Our bench chromatograph has solvent units in front and electronics behind. Design the wall between them. It keeps vapour forward (a fan blows into the rear, so narrow gaps are harmless) and props the roof under 50 N of bottles.

Datum: bench, cabinet middle; x right, z up. The wall's front is at y 300.

- Base: top at z 16.5, sides turned up to z 37 with inner faces at x ±207.3; M4 screws from below at x -140, 0, 140, y 313.
- Roof underside: z 387.8.
- Side walls: inside at x ±208.8, M4 screws at y 313, z 200.
- Rear face (x, z): supply, threaded M4, -92 ±75, 295 ±25; drive, M4, -70 ±56, 135; controller, M3 standoffs, 118 ±75, 290 ±45.
- Front face: valve, threaded M3, -170 ±9, 160; leak sensor, M3, -180, 46; M4 earth stud, -150, 222.
- Cables: 18 mm grommets at x -40, 30, 90, 150, z 205.

The wall has to be closed, stiff enough to prop a roof and easy to screw to on both faces. One sheet of 1.5 mm DC01, cut by laser and bent on the brake, does all of that. Powder coat protects it and is masked round the earth stud.

All four edges turn back 22 mm. The bottom flange takes the base screws, the side flanges take the shell screws, and the top flange lies under the roof and carries it. Flanges to the rear leave the wet side's face flat.

The side flanges start at z 40, because the base's own sides rise to 37. Below that the sheet is narrowed to x ±205.8, which leaves 1.5 mm to the base's sides; the fan's air covers that gap. The side flanges end at z 383, clear of the roof.

Clinch nuts go in where a screw arrives from the far side and no hand can hold a nut: base, shell, drive and leak sensor. The supply and the valve have threads of their own, so they get plain clearance holes.

CAD program (CadQuery, mm):

```python
"""Partition. Wall between the wet side and the electrics, up to the roof, which it carries"""

import cadquery as cq

SIDES = (-1, 1)
CLEAR = {3: 3.4, 4: 4.5, 5: 5.5}
CLINCH_HOLE = {3: 4.2, 4: 5.4, 5: 6.35}
GROMMET_HOLE = 18
WIDTH, FOOT, TOP = 420, 15, 389
SHEET = 1.5
SKIN = 1.2
INSIDE = WIDTH / 2 - SKIN
FLOOR, CEILING = FOOT + SHEET, TOP - SKIN
FLANGE = 22
FLANGE_HOLE = 13
PARTITION_Y = 300
FLANGE_TOP = 383
PAN_SENSOR = (-180, 46)
PARTITION_FIXINGS = [(x, PARTITION_Y + FLANGE_HOLE) for x in (-140, 0, 140)]
SHELL_ON_PARTITION = (PARTITION_Y + FLANGE_HOLE, 200)
SOLENOID = (-170, 160)
SUPPLY, SUPPLY_HOLES = (-92, 295), [(a * 75, b * 25) for a in SIDES for b in SIDES]
DRIVE, DRIVE_HOLES = (-70, 135), [(-56, 0), (56, 0)]
CONTROLLER_AT = (118, 290)
CONTROLLER_HOLES = [(a * 75, b * 45) for a in SIDES for b in SIDES]
PARTITION_GROMMETS = [(x, 205) for x in (-40, 30, 150, 90)]
EARTH_PARTITION = (-150, 222)


def block(width, y, z0, z1, bends, radius):
    """A block reaching back from y, with its front edges along bends rounded."""
    return (
        cq.Workplane("XY", origin=(0, y, z0))
        .box(width, FLANGE, z1 - z0, centered=(True, False, False))
        .edges(f"|{bends} and <Y")
        .fillet(radius)
    )


def pierce(d, plane, origin, spots, reach=4):
    """Round holes through a sheet that lies in the plane at that origin."""
    return cq.Workplane(plane, origin=origin).pushPoints(spots).circle(d / 2).extrude(reach, both=True)


def shifted(centre, spots):
    return [(centre[0] + a, centre[1] + b) for a, b in spots]


SOLENOID_FIXINGS = shifted(SOLENOID, [(-9, 0), (9, 0)])

y, low = PARTITION_Y, FOOT + FLANGE + 3
span = 2 * (INSIDE - 2 * SHEET)

# Web with the floor and roof flanges
wall = block(span, y, FLOOR, CEILING, "X", 2 * SHEET).cut(
    block(span, y + SHEET, FLOOR + SHEET, CEILING - SHEET, "X", SHEET)
)
# Web with the side flanges
sides = block(2 * INSIDE, y, low, FLANGE_TOP, "Z", 2 * SHEET).cut(
    block(2 * (INSIDE - SHEET), y + SHEET, low, FLANGE_TOP, "Z", SHEET)
)
wall = wall.union(sides)

wall = wall.cut(pierce(CLINCH_HOLE[4], "XY", (0, 0, FLOOR), PARTITION_FIXINGS))
for s in SIDES:
    wall = wall.cut(pierce(CLINCH_HOLE[4], "YZ", (s * INSIDE, 0, 0), [SHELL_ON_PARTITION]))

for d, spots in (
    (GROMMET_HOLE, PARTITION_GROMMETS),
    (CLEAR[4], [EARTH_PARTITION, *shifted(SUPPLY, SUPPLY_HOLES)]),
    (CLEAR[3], SOLENOID_FIXINGS),
    (CLINCH_HOLE[4], shifted(DRIVE, DRIVE_HOLES)),
    (CLINCH_HOLE[3], [PAN_SENSOR, *shifted(CONTROLLER_AT, CONTROLLER_HOLES)]),
):
    wall = wall.cut(pierce(d, "XZ", (0, y, 0), spots))

result = wall
```
